In the lower half of a turbomolecular pump, four identical discs of fixed vanes stand between the rotor's rows. Here compression counts more than flow. The rotor cannot be split, so each disc consists of two equal halves that slide in from the sides. The task is one half, with heights from the ring it rests on.

- Spacer rings of 207 mm bore clamp its rim between faces at 0 and 0.61 mm. A lip of 230 mm bore surrounds it.
- Rotor: blades 204 mm across, from 5.3 mm upward above and from -1.2 mm downward below. The hub between is 120 mm across; the row below is solid out to 150 mm.
- The rotor can lift by 0.4 mm. Its blades lead with their upper edge, anticlockwise seen from above; the vanes lean the other way.
- Vacuum and process gas, 80 °C bake, washing at overhaul.
- 3,200 halves a year; a press tool is acceptable, a mould is not.

At 3,200 halves a year a press tool is worth having, and milling each half would take far more machine time. The part is stamped from 0.61 mm 5052-H32 sheet, which bends without cracking.

Each half has 24 vanes, folded up by 18° out of the sheet itself. This sets their width. At the inner end they repeat every 9.4 mm, shared by 6.5 mm of vane, a 0.8 mm slot and a 2.1 mm web that carries the next vane. The slot runs round three sides of each vane and gives the punch room. Low vanes suit a stage meant for compression.

The vanes reach 3.7 mm up, 1.6 mm short of the row above. The row below has 1.2 mm, of which a lifted rotor takes 0.4 mm.

The bore of 122.4 mm clears the hub by 1.2 mm. From there to 143 mm the sheet stays closed, as the row below is solid there too. The slots end at 205.8 mm diameter, inside the clamped rim.

The part in FreeCAD (millimetres):

```python
"""Lower stator. Half a sheet disc whose vanes are punched free and bent up."""

from math import radians, tan

import FreeCAD as App
import Part
from FreeCAD import Vector

GAP = 1.2
WAISTS = [42.5, 47.5, 47.5, 60, 60, 60, 60]
STATOR_R = 114.8
SPLIT = 0.15
SHEET_T, SHEET_BORE_R = 0.61, WAISTS[-1] + GAP
VANE_R, VANE_PITCH, VANE_RISE, VANE_SLOT, VANE_WEB = (72.5, 101.5), 7.4, 18, 0.8, 2.4
VANE_ANGLES = [90 + VANE_PITCH * k for k in range(-11, 13)]

X, Z = Vector(1, 0, 0), Vector(0, 0, 1)


def sheet_vane(slot=0):
    """A stamped vane in the flat, bent along the x axis; with the slot round it, its window."""
    (x0, y0), (x1, y1) = [(x, VANE_WEB + VANE_SLOT - slot - x * tan(radians(VANE_PITCH))) for x in (VANE_R[0] - slot, VANE_R[1] + slot)]
    points = [Vector(x0, SHEET_T / 2), Vector(x0, y0), Vector(x1, y1), Vector(x1, SHEET_T / 2)]
    return Part.Face(Part.makePolygon(points + points[:1])).extrude(Z * SHEET_T)


vane = sheet_vane().rotated(Vector(0, 0, SHEET_T / 2), X, -VANE_RISE)
window = sheet_vane(VANE_SLOT)

half = Part.makeCylinder(STATOR_R, SHEET_T).cut(Part.makeCylinder(SHEET_BORE_R, SHEET_T))
half = half.common(Part.makeBox(4 * STATOR_R, 2 * STATOR_R, SHEET_T, Vector(-2 * STATOR_R, SPLIT, 0)))
half = half.cut([window.rotated(Vector(), Z, a) for a in VANE_ANGLES])
half = half.multiFuse([vane.rotated(Vector(), Z, a) for a in VANE_ANGLES]).removeSplitter()

result = half
Part.show(result)
```
